On the round circuit board at the back of each robot joint, a 4.4 mm bundle of wires must turn from lying flat to running down the joint's axis, and stay still there. Take the board's outer face and centre as datum. The board is 1.6 mm thick with an 11 mm centre hole. Two of its M2.5 screws, on a 45 mm circle at 180 and 300 degrees, are free for this part. Just 0.5 mm beyond the board's far side begins a turning tube of 8 mm bore, whose rim the wires must not touch. Outgoing wires arrive from 180 degrees and are tied 10 mm from the centre. An incoming lead is tied 20.5 mm out, at 270 degrees. A tapered rubber bush, 7.5 to 7.9 mm wide, grips the wires on the axis. A year's build takes 6,000.

At 6,000 a year a small injection mould pays, and PA6 is tough and smooth against wire. All sides are drafted so that the part leaves the mould.

A 10.8 mm spigot centres it in the board's hole. The throat through it starts at 7.4 mm, narrower than the turning tube, so the wires can't reach that rim. It widens slightly outward, which wedges the rubber bush. The mouth is rounded to 2.3 mm, and the wires bend over that instead of a board edge.

Two arms, 3.6 mm wide and 1.4 mm thick, take the ties. One runs to the foot at 180 degrees. The other goes 26 mm out at 270 degrees and returns to the second foot, so it is held at both ends. They stand 1.6 mm above the board, which lets a tie pass underneath. The feet are 3.4 mm high and bored for the M2.5 screws.

CAD program (build123d, mm):

```python
"""Cable guide. It stands on the drive board, whose face is z = 0. Its two raised arms take the ties of the wires that come in and of those that go on."""

import math
from build123d import *

EASY = 0.1
CLEAR = {2: 2.4, 2.5: 2.9, 3: 3.4, 4: 4.5, 5: 5.5, 6: 6.6}
BOARD_BORE = 11
BOARD_T = 1.6
BOARD_PCD = 45
BOARD_ANGLE = 60
GUIDE_D, GUIDE_BORE, GUIDE_T, GUIDE_RISE, GUIDE_ARM_W, GUIDE_ARM_L, GUIDE_FOOT_D, GUIDE_FOOT_L = 14, 7.4, 1.4, 1.6, 3.6, 26, 6, 3.4
COVER_DRAFT = 3
UP = (Align.CENTER, Align.CENTER, Align.MIN)
FLIP = Rot(180, 0, 0)


def circle(pcd, count, z=0, start=0, under=False):
    """Places on a bolt circle, on a face that looks up or, with under, down."""
    angles = [start + 360 * i / count for i in range(count)] if isinstance(count, int) else count
    return [Rot(0, 0, a) * Pos(pcd / 2, 0, z) * (FLIP if under else Pos()) for a in angles]


def half_section(outside, inside=None, at=Pos()):
    """The sketch that is revolved for a round piece."""
    inside = inside or [(0, outside[0][1]), (0, outside[-1][1])]
    return at * Face(Wire.make_polygon([(r, 0, z) for r, z in outside + inside[::-1]]))


def z_axis(at):
    return Axis(at.position, Plane(at).z_dir)


def belted(*circles):
    """The outline of a band drawn round circles (x, y, radius), taken anticlockwise."""
    ways = [math.atan2(b[1] - a[1], b[0] - a[0]) - math.acos((a[2] - b[2]) / math.dist(a[:2], b[:2])) for a, b in zip(circles, circles[1:] + circles[:1])]
    on = lambda c, t: (c[0] + c[2] * math.cos(t), c[1] + c[2] * math.sin(t))
    with BuildSketch() as band:
        with BuildLine():
            for i, c in enumerate(circles):
                ThreePointArc(on(c, ways[i - 1]), on(c, ways[i - 1] + (ways[i] - ways[i - 1]) % math.tau / 2), on(c, ways[i]))
                Line(on(c, ways[i]), on(circles[(i + 1) % len(circles)], ways[i]))
        make_face()
    return band.sketch


GUIDE_TOP, GUIDE_FEET = GUIDE_RISE + GUIDE_T, circle(BOARD_PCD, 3, 0, BOARD_ANGLE)[1:]


def guide_mouth():
    """The rounded mouth over which the wires turn into the cable tube; it is narrower than the tube, whose turning rim they never touch."""
    throat, flare = GUIDE_BORE / 2, (GUIDE_D - GUIDE_BORE) / 2 - 1
    with BuildPart() as mouth:
        with BuildSketch(Plane.XZ):
            Polygon((0, -BOARD_T), (throat, -BOARD_T), (throat + 0.3, GUIDE_TOP), (GUIDE_D, GUIDE_TOP), (0, GUIDE_D), align=None)
            fillet(vertices().sort_by_distance((throat, GUIDE_TOP, 0))[0], flare)
        revolve(axis=Axis.Z)
    return mouth.part


corners = [GUIDE_FEET[0].position, Vector(), Vector(0, -GUIDE_ARM_L), GUIDE_FEET[1].position]
with BuildPart() as guide:
    for a, b in zip(corners, corners[1:]):
        extrude(Pos(0, 0, GUIDE_RISE) * belted((a.X, a.Y, GUIDE_ARM_W / 2), (b.X, b.Y, GUIDE_ARM_W / 2)), GUIDE_T, taper=COVER_DRAFT)
    spigot, collar = BOARD_BORE / 2 - EASY, GUIDE_D / 2
    revolve(half_section([(spigot - 0.1, -BOARD_T), (spigot, 0), (collar - 1.1, 0), (collar - 1, GUIDE_RISE), (collar, GUIDE_RISE), (collar - 0.1, GUIDE_TOP)]), Axis.Z)
    add(guide_mouth(), mode=Mode.SUBTRACT)
    foot = GUIDE_FOOT_D / 2
    for at in GUIDE_FEET:
        revolve(half_section([(foot - 0.1, 0), (foot, GUIDE_RISE), (foot - 0.1, GUIDE_FOOT_L)], at=at), z_axis(at))
    with Locations(*GUIDE_FEET):
        Cone(CLEAR[2.5] / 2 - 0.1, CLEAR[2.5] / 2, GUIDE_FOOT_L, align=UP, mode=Mode.SUBTRACT)

result = guide.part
```
